Exhaust gas leaves the chambers of a vacuum pump through spring steel reeds. Each reed needs a backstop that limits how far it opens, or it will fatigue at its root.

Measure along the reed from its clamped end. The reed is 66 long, 20 wide and 0.3 thick, with round ends. It is held by two M4 socket screws (heads 7 across) at 8 and 19, which also hold the backstop. The 14 mm exhaust port is centred at 55. The reed should lift about 3 mm there and come to rest along the backstop, not on an edge. Everything sits in a well 70 by 24 with round ends.

The reed strikes up to 48 times a second, in oil at up to 80 °C. Each pump has four, so 4,000 a year.

A stop that is struck 48 times a second should be much stiffer than the reed. At 2 mm it is nearly seven times as thick. It is always oily, so plain DC01 needs no coating. I laser cut it and tumble it, so no burr marks the reed.

The outline follows the reed, 20 mm wide with round ends, so it covers the whole blade and fits the well. Two 4.5 mm holes match the screws.

A curve of 105 mm radius on the reed's side sets the lift. It starts 29 mm from the clamped end and runs to the port's middle, 26 mm further on, where the lift is 26² / (2 × 105) = 3.2 mm. The open edge there is π × 14 × 3.2 = 140 mm², close to the port's 154 mm². The curve starts 10 mm from the nearer screw, clear of its head. Past the port's middle the gas hardly bends the reed, so the last 11 mm run on straight. The curve is pressed in a die of tighter radius, as so gentle a bend springs back.

The reed rolls onto this curve from its root, at 206,000 × 0.3 / (2 × 105) = 294 MPa. A plain 7° bend would give the same lift, but with an inside radius of 2 mm it has a 4 mm curve on the reed's side. Bent to that, a 0.3 mm strip would be stressed to 206,000 × 0.3 / (2 × 4) = 7,700 MPa, far past yield. The reed would bridge the bend and strike the straight part with its tip.

The model, in build123d:

```python
"""Reed retainer.

The clamped end is at x = 25 and the port lies toward -x, so a place s mm from the clamped end is at x = 25 - s.
The face at z = 0 lies on the reed, and the free end rises toward +z.
"""

from build123d import *

REED_U = -8
REED_L = 66
REED_W = 20
REED_SCREWS = (6, 17)
REED_PORT_U = -30
REED_ROOT = -4
REED_CURVE = 105  # radius of the side that the reed rolls onto
REED_LIFT = 14.2  # degrees, which take the curve from the root to the middle of the port
RETAINER_T = 2
CUT = Mode.SUBTRACT


def reed_outline(bend=0):
    with BuildSketch() as outline:
        with Locations((REED_U - bend / 2, 0)):
            SlotOverall(REED_L + bend, REED_W)
        with Locations(*[(u, 0) for u in REED_SCREWS]):
            Circle(4.5 / 2, mode=CUT)
    return outline.sketch


root, bend = Plane.YZ.offset(REED_ROOT), Axis((REED_ROOT, 0, REED_CURVE), (0, 1, 0))
with BuildPart() as retainer:
    flat = extrude(reed_outline(), amount=RETAINER_T)
    split(bisect_by=root)
    revolve(retainer.faces().sort_by(Axis.X)[0], bend, REED_LIFT)
    end = flat.split(Plane.YZ.offset(REED_PORT_U), Keep.BOTTOM)  # runs on straight from the curve
    add(end.moved(Pos(REED_ROOT - REED_PORT_U, 0, 0)).rotate(bend, REED_LIFT))

result = retainer.part
```
